Each end of a toy's three-cell battery needs a terminal that joins a coil spring to a lead. One design should serve both places. Datum: the locating peg's axis and the plastic seat.

- Peg: 1.9 mm across, later melted down to a head of 2.8 mm.
- Seat: a round pocket of 7.7 mm that narrows on one side toward the lead.
- Spring: 4.6 mm outside, 0.4 mm wire, soldered on round the peg, 4 N.
- Lead: 26 AWG, soldered on before the contact goes into the plastic.
- At one place spring and lead are on the same face, and the cell's end stands 5.3 mm from that face. At the other the lead's end passes through a wall 1.2 mm thick behind the contact, in a slot 3.16 mm wide that runs from 3.2 to 4.9 mm from the peg.
- 1.5 A at each start, 0.6 A running; indoor air.
- 400,000 a year.

The contact must conduct, take solder and come cheaply in 400,000 pieces, so it is stamped from 0.4 mm brass strip and nickelled.

The body is a disc of 7.5 mm with a 2.0 mm hole for the peg. The disc leaves a flat ring outside the melted head, where the spring's end coil is soldered. Toward the lead it narrows to a tab 3.0 mm wide, which also stops it turning in its seat.

The tab bends up at 4 mm from the peg, with an inner radius equal to the thickness so that the brass does not crack. It stands 4.2 mm high. Where it shares a face with the spring, it rises 3.8 mm from that face and ends 1.5 mm short of the cell. At the place with the wall it comes out 2.6 mm behind, with its 1.0 mm lead hole clear of the plastic. Since the disc is flat on both faces, the spring can go on either one, and the same piece serves both ends.

The model, in FreeCAD:

```python
"""End contact. The peg's axis is the z axis.

Where spring and lead share a face, z = 0 lies on the plastic seat. At the place with the wall the piece is turned over: the face at z = 0.4 lies on the seat.
"""

import math
import FreeCAD as App
import Part
from FreeCAD import Vector


def cos(a):
    return math.cos(math.radians(a))


def tan(a):
    return math.tan(math.radians(a))


CONTACT_T = 0.4
CONTACT_D = 7.5
CONTACT_HOLE = 2.0
TAB_W, TAB_BEND, TAB_H, TAB_HOLE, TAB_HOLE_Z = 3.0, 4.0, 4.2, 1.0, 2.6  # the solder tab stands clear of the plastic
TAB_NECK = [(TAB_BEND - 0.3, -TAB_W / 2), (TAB_BEND, -TAB_W / 2)]
X = Vector(1, 0, 0)
Z = Vector(0, 0, 1)


def outline(corners):
    """A flat face through corners (u, v) or (u, v, radius)."""
    points = [Vector(c[0], c[1], 0) for c in corners]
    turns = []
    for before, at, after, corner in zip(points[-1:] + points, points, points[1:] + points[:1], corners):
        if len(corner) == 2:
            turns.append([at])
            continue
        a, b = (at - before).normalize(), (after - at).normalize()
        radius = corner[2]
        half = math.degrees(a.getAngle(b)) / 2
        turns.append([
            at - a * (radius * tan(half)),
            at + (b - a).normalize() * (radius * (1 / cos(half) - 1)),
            at + b * (radius * tan(half)),
        ])
    edges = []
    for turn, following in zip(turns, turns[1:] + turns[:1]):
        if len(turn) == 3:
            edges.append(Part.Arc(*turn).toShape())
        if (turn[-1] - following[0]).Length > 1e-6:
            edges.append(Part.LineSegment(turn[-1], following[0]).toShape())
    return Part.Face(Part.Wire(edges))


def end_contact_plan(*tab):
    """A disc that narrows toward +x, to these corners of one side."""
    r = CONTACT_D / 2
    side = [(-r, -r, r - 0.02), (r * tan(22.5), -r, r - 0.5), *tab]
    return side + [(x, -y, *radius) for x, y, *radius in side[::-1]]


t, x = CONTACT_T, TAB_BEND
plate = outline(end_contact_plan(*TAB_NECK)).extrude(Z * t)

# the tab's profile is a sketch of (x, z)
tab = outline([(x, 0), (x + 2 * t, 0, 2 * t), (x + 2 * t, TAB_H), (x + t, TAB_H), (x + t, t, t), (x, t)]).extrude(Z * TAB_W)
tab.rotate(Vector(0, 0, 0), X, 90)
tab.translate(Vector(0, TAB_W / 2, 0))

contact = plate.fuse(tab).removeSplitter()
contact = contact.cut(Part.makeCylinder(CONTACT_HOLE / 2, t, Vector(0, 0, 0), Z))
contact = contact.cut(Part.makeCylinder(TAB_HOLE / 2, 1, Vector(x, 0, TAB_HOLE_Z), X))

result = contact.removeSplitter()
Part.show(result)
```
